This panel closes the rear end of a welded vehicle body and carries the fittings there. Twelve a year.

- Datum: the floor at the vehicle's centre line, x across (to the left, seen from behind the vehicle), y up.
- The body is 2,080 mm wide, with its corners cut by 60 x 60 mm. Close the end and both cut corners from y = 125 to the deck's underside at 725. Side panels, two webs at x = ±605 and corner shelves are welded to it.
- Stop-button cups, 100 mm body: (±885, 595).
- Marker lamps, 10 mm neck: (±720, 595), with M4 threads 48 mm to either side.
- Sensors, M30 neck: (±506, 413).
- Bumper: M6 screws from outside at x = ±300 and ±880, y = 172; lead at (60, 176).
- Scanner bracket on the middle of the cut corner at x = −1,010: M6 screws from outside at y = 450 and 520, cable at y = 300.
- Loads are light. Indoors, painted.

One sheet can close the end and both cut corners, so I bend the corners from it instead of welding on two strips. It is 3.04 mm mild steel S235, laser-cut with most of its holes, then bent 45° at each end with a 4 mm inside radius. The flaps are about 80 mm long and run to the side panels. The sheet is 600 mm high, from the lower edge to the deck.

The holes follow the fittings with a little play: 100.5 mm for the cups, 30.5 for the sensors, 12 for the lamps' necks and 4.5 for their screws.

Bumper and scanner bracket are screwed on from outside. An M6 thread cut in this sheet would have only three turns, so those six places are drilled in a jig for clinch nuts. Only the flap at x = −1,010 has the bracket's holes and a 14 mm cable hole; the other stays plain.

CAD program (FreeCAD, mm):

```python
"""Rear skin."""

import math
import FreeCAD as App
import Part
from FreeCAD import Vector

GA11 = 3.04
PL5 = 4.76
CLEAR = {3: 3.4, 4: 4.5, 5: 5.5, 6: 6.6, 8: 9, 10: 11, 12: 13.5, 16: 17.5, 20: 22}
CLINCH = {4: (5.4, 7.9, 2), 5: (6.4, 8.7, 2), 6: (8.7, 11, 4)}  # clinch nuts in sheet, by thread: hole, body and height
HALF_W = 1040
CORNER = 60
FRONT_DECK = 850
REAR_DECK = 730
SKIRT = 125
REAR_UNDER = REAR_DECK - PL5
BUMPER_LEAD = (60, 176)
SCANNER_LEAD = (0, 300)
BUMPER_Z = 150
END_BUMPER_YS = (-880, -300, 300, 880)
STOP_Y = 885
STOP_BELOW_DECK = 135
LAMP_Y = 720
SONAR_Y = 506
SONAR_Z = 533

BUMPER_SCREW_Z = BUMPER_Z + 22
SKIN_BEND, SCANNER_SCREWS = 4, [(0, 450), (0, 520)]


def end_points(deck):
    """Stop buttons, marker lamps and sonar heads."""
    return [[(side * y, z) for side in (1, -1)] for y, z in ((STOP_Y, deck - STOP_BELOW_DECK), (LAMP_Y, deck - STOP_BELOW_DECK), (SONAR_Y, deck - FRONT_DECK + SONAR_Z))]


def lamp_screws(centres):
    return [(u + side * 48, v) for u, v in centres for side in (1, -1)]


END_BUMPER_POINTS = [(y, BUMPER_SCREW_Z) for y in END_BUMPER_YS]
deck = REAR_DECK
top = REAR_UNDER

set_back = (SKIN_BEND + GA11) * math.tan(math.radians(22.5))
half, length = HALF_W - CORNER - set_back, CORNER * math.sqrt(2) - set_back - GA11 / math.sqrt(2)
stops, lamps, sonars = end_points(deck)


def section_point(side, radius, angle, out=0):
    """A point on the bend at that side, or further out along its tangent."""
    a = math.radians(angle)
    return Vector(side * (half + radius * math.sin(a) + out * math.cos(a)), SKIRT,
                  GA11 + SKIN_BEND - radius * math.cos(a) + out * math.sin(a))


# Section of the sheet with both flanges
under, inside = SKIN_BEND + GA11, SKIN_BEND
edges = []
for radius in (under, inside):
    edges.append(Part.makeLine(section_point(-1, radius, 0), section_point(1, radius, 0)))
    for side in (1, -1):
        bend_end = section_point(side, radius, 45)
        edges.append(Part.Arc(section_point(side, radius, 0), section_point(side, radius, 22.5), bend_end).toShape())
        edges.append(Part.makeLine(bend_end, section_point(side, radius, 45, length)))
for side in (1, -1):
    edges.append(Part.makeLine(section_point(side, under, 45, length), section_point(side, inside, 45, length)))
section = Part.Face(Part.Wire(Part.sortEdges(edges)[0]))
skin = section.extrude(Vector(0, top - SKIRT, 0))

# Holes in the flat
tools = []
for d, points in ((100.5, stops), (12, lamps), (CLEAR[4], lamp_screws(lamps)), (30.5, sonars), (10, [BUMPER_LEAD]),
                  (CLINCH[6][0], END_BUMPER_POINTS)):
    for x, y in points:
        tools.append(Part.makeCylinder(d / 2, GA11 + 2, Vector(x, y, -1)))

# Scanner holes, square through the flange at -x
inward = Vector(1, 0, 1).normalize()
for d, points in ((CLINCH[6][0], SCANNER_SCREWS), (14, [SCANNER_LEAD])):
    for u, v in points:
        start = Vector(CORNER / 2 - HALF_W, v, CORNER / 2) - inward
        tools.append(Part.makeCylinder(d / 2, GA11 + 2, start, inward))

result = skin.cut(tools)
Part.show(result)
```
